In an induction motor's rotor, thirty copper bars of 2.5 mm diameter lie on a 50.8 mm circle and stand 6 mm out of the iron at each end, where a ring must join them electrically. The ring spins at up to 42,000 rpm around a 40.05 mm shaft seat that it should not touch, and a titanium cap with a 53.33 mm bore encloses it, its recess reaching 6.2 mm from the iron; the hot copper has to be able to grow lengthwise inside. With two in each motor, 600 are needed a year.

The ring needs copper's conductivity, but pure copper is weak after brazing. CuCr1Zr keeps more strength, so I turn the ring from that, notch it and silver braze the bars in by torch.

Thirty notches, 2.6 mm wide, leave 0.05 mm round each bar for the solder. They are open to the outside: a closed rim beyond the bars would need a larger ring and take that space from the cap.

At 42,000 rpm the ring's middle moves at 103 m/s, which means 8,900 x 103² = 94 MPa in a plain ring. The notches leave 3.9 of its finished 6.5 mm height, raising this to 94 x 6.5/3.9 = 157 MPa, too much to trust to softened copper alone. The finished outside is therefore 53.40 mm, 0.07 mm larger than the cap's bore, so the cap squeezes the ring and shares the load. A ring made to this size before brazing would not fit true: the bars have 0.05 mm of play all round in the iron and again in the notches, so the ring can end up 0.1 mm off centre, while the fit has only 0.035 mm a side. I therefore make the outside 54.0 mm, which leaves at least 0.3 - 0.1 = 0.2 mm to turn off all round. After brazing it is turned to 53.40 mm, true to the rotor's bore, which also takes off any solder that stands proud. The outer chamfers start at 0.6 mm, so that about 0.3 mm remains to lead the cap on.

The 40.4 mm bore stays clear of the shaft, and the 6 mm width leaves 0.2 mm for the hot cage to grow.

CAD program (build123d, mm):

```python
"""End ring."""

from build123d import *

ROTOR_BORE = 40
BAR_ANGLES = range(0, 360, 12)
BAR_HOLE = 2.6
BAR_CIRCLE = 50.8
END_RING_W = 6
STOCK = 0.3  # on the radius, turned off after brazing


def chamfered(rows):
    """The corners (radius, z) of a turned outline."""
    corners, points = [Vector(d / 2, z) for d, z, *_ in rows], []
    for k, (corner, row) in enumerate(zip(corners, rows)):
        sides = corners[k - 1], corners[(k + 1) % len(rows)]
        points += [corner + (side - corner).normalized() * row[2] for side in sides] if row[2:] else [corner]
    return [(p.X, p.Y) for p in points]


def turned(outside, inside=None, grooves=()):
    """Revolves the half section between two outlines, and cuts its grooves."""
    inside = inside or [(0, outside[0][1]), (0, outside[-1][1])]
    with BuildSketch(Plane.XZ) as section:
        Polygon(*chamfered(outside + inside[::-1]), align=None)
        for g in grooves:
            half = (g.mouth / 2, g.width / 2 + g.ramp), (g.root / 2, g.width / 2)
            Polygon(*[(r, g.z - side * w) for side in (1, -1) for r, w in half[::side]], align=None, mode=Mode.SUBTRACT)
    revolve(section.sketch, Axis.Z)


def plain(d, length, edge=0.3):
    return [(d, 0, edge), (d, length, edge)]


CAGE_D = BAR_CIRCLE + BAR_HOLE
END_RING = plain(CAGE_D + 2 * STOCK, END_RING_W, 0.3 + STOCK), plain(ROTOR_BORE + 0.4, END_RING_W)  # the outer chamfers outlast the turning

with BuildPart() as ring:
    turned(*END_RING)
    with BuildSketch(), PolarLocations(BAR_CIRCLE / 2 + BAR_HOLE, len(BAR_ANGLES)):
        SlotCenterToCenter(2 * BAR_HOLE, BAR_HOLE)
    extrude(amount=END_RING_W, mode=Mode.SUBTRACT)

result = ring.part
```
